We need the robot figure for a crank-powered toy: the part the child looks at, with two lit eyes. It stands on a deck 115 mm wide and may rise 140 mm above it. Behind it, a bracket 26.4 mm wide and 88 mm high should be mostly hidden. Two adhesive pads hold the figure, centred 7.5 mm either side of the middle and reaching from 46 to 70 mm above the deck. The eyes are 5 mm lamps with 5.8 mm flanges, pushed in from behind by a child without tools, on flexible leads. The artwork changes every 5,000 pieces, with no new mould allowed, out of 50,000 a year. It travels flat in a parcel.

Changing artwork without a mould points to print, so the figure is a flat sheet: 1 mm card, printed first, then cut with both eye holes in one stroke of a steel-rule die.

It is 121 mm high, and its claws span about 111 mm, inside the deck's width. The torso is about 50 mm wide and covers the pads and most of the bracket, whose foot shows between the legs. The feet rest on the deck, so the pads hold the figure upright without carrying all its weight.

The eye holes are 4.8 mm, a push fit for the 5 mm lamps, whose flanges stop against the back. They sit 20.5 mm apart in the head, above the bracket's top, so nothing behind is in the lamps' way. The legs have scalloped outer edges and stay at least 8 mm wide. The outline is symmetric.

CAD program (build123d, mm):

```python
"""Figure, drawn lying on its back: x from its middle, y its height above the deck, z from its back to its printed face."""

from build123d import *

CARD_T, EYE_HOLE = 1, 4.8  # the 5 mm LEDs are a push fit in the card
FIGURE_H, HEAD_X, TORSO_X, NOTCH_R = 121, 24, 25, 0.5
EYE_PITCH, EYE_H = 20.5, 106.5
LEG_TOP, LEG_L, LEG_IN, LEG_OUT = 33.5, 25, 5, 13
SCALLOPS, SCALLOP_APEX, SCALLOP_R = 4, 17.5, 3
HEAD = [(HEAD_X, FIGURE_H, 4.5), (HEAD_X, 96, 30), (TORSO_X, 86, 30)]
ARM = [(TORSO_X, 82.5, NOTCH_R), (28.5, 81, 6), (30, 79, NOTCH_R), (28.5, 76, NOTCH_R), (33, 72.5, NOTCH_R), (37, 81, NOTCH_R)]
CLAW = [(35.5, 85.5, 9), (38, 99, 12), (44.5, 104.5, 2), (47, 102, 1.5), (43, 97, 6), (42.5, 92.5, NOTCH_R), (45.5, 92, 4),
        (47, 89.5, NOTCH_R), (51, 93, 6), (52, 99, 1.5), (55.5, 98, 2), (55, 89.5, 12), (46.5, 79.5, 9)]
UNDERARM = [(41, 79, NOTCH_R), (35, 65.5, 1), (TORSO_X, 70.5, NOTCH_R)]
HIP = [(TORSO_X, 52, 30), (22.5, 42, 20), (17.5, LEG_TOP, NOTCH_R)]
LEG = [corner for k in range(SCALLOPS) for corner in ((LEG_OUT, LEG_TOP - k * LEG_L / SCALLOPS, NOTCH_R if k else 0),
                                                      (SCALLOP_APEX, LEG_TOP - (k + 0.5) * LEG_L / SCALLOPS, SCALLOP_R))]
FOOT = [(LEG_OUT, LEG_TOP - LEG_L, 0), (20, 7.5, 14), (26, 3, 2), (24, 0, 2), (LEG_IN, 0, 4), (LEG_IN, LEG_TOP, NOTCH_R)]
FIGURE = HEAD + ARM + CLAW + UNDERARM + HIP + LEG + FOOT
EYE_XS = (-EYE_PITCH / 2, EYE_PITCH / 2)


def mirrored(half):
    """The corners of an outline that is symmetric about x = 0, from those of its right half."""
    return [*half, *((-x, y, r) for x, y, r in reversed(half))]


def outline(corners):
    """A face through corners (x, y, radius)."""
    if sum(a[0] * b[1] - a[1] * b[0] for a, b in zip(corners, corners[1:] + corners[:1])) < 0:
        corners = corners[::-1]
    with BuildSketch() as face:
        with BuildLine():
            FilletPolyline(*[(x, y) for x, y, _ in corners], radius=[r for _, _, r in corners], close=True)
        make_face()
    return face.sketch.face()


with BuildPart() as figure:
    extrude(outline(mirrored(FIGURE)), CARD_T)
    with Locations([(x, EYE_H) for x in EYE_XS]):
        Hole(EYE_HOLE / 2)

result = figure.part
```
